In a pneumatic lever clamp, the arm is not pivoted on the cylinder directly but on a short swinging link, which lets the arm move back as it opens.

The link's lower pin is fixed in a fork on the cylinder's head, and its upper pin is in a fork in the arm. Both pins are 5 mm, and both forks are 8.4 mm wide. The pins are 22 mm apart. The lower fork's floor lies 8 mm below its pin, and the upper fork is closed 9 mm ahead of its pin.

The link stands upright when clamped and leans 38 degrees when open, a few times a minute. At 0.6 MPa the cylinder pushes the arm up with 295 N and the work adds 106 N, so the link is pulled with 401 N. The joints get no bushes and little care. We need 600 a year.

At 401 N strength is no issue: beside a pin hole the section is (10 - 5) x 8 = 40 mm², so the stress is 10 MPa. Wear in two unbushed holes matters more, and that is why the link is steel and not aluminium. A lead-in of 0.4 mm at one mouth leaves 7.6 mm of each hole, on which the pin bears with 401/(5 x 7.6) = 10.6 MPa.

It is a flat bar with round ends, 10 wide and 32 long, laser-cut from 8 mm S355 plate. The ends have a 5 mm radius about each pin, which leaves 3 mm to the lower fork's floor and 4 mm in the upper one at any angle. The thickness leaves 0.2 mm on each side in the forks.

Laser holes are too rough for a bearing, so both are reamed to 5.03 in a jig, which also sets their spacing. The link is then tumbled and blackened.

The part in CadQuery (millimetres):

```python
"""Clamp link. From its pin in the cylinder's head. It stands upright when the work is clamped, and leans back as the arm opens."""

import cadquery as cq

LEAD_IN = 0.4
CLAMP_PIN_D = 5
CLAMP_TONGUE = 8
CLAMP_STROKE = 22
LINK_L = CLAMP_STROKE
LINK_W = 10

BORE_D = CLAMP_PIN_D + 0.03

result = (
    cq.Workplane("YZ")
    .center(0, LINK_L / 2)
    .slot2D(LINK_L + LINK_W, LINK_W, 90)
    .extrude(CLAMP_TONGUE / 2, both=True)
    # Chamfers at the mouths of bores.
    .copyWorkplane(cq.Workplane("YZ", origin=(CLAMP_TONGUE / 2, 0, 0)))
    .pushPoints([(0, 0), (0, LINK_L)])
    .cskHole(BORE_D, BORE_D + 2 * LEAD_IN, 90)
)
```
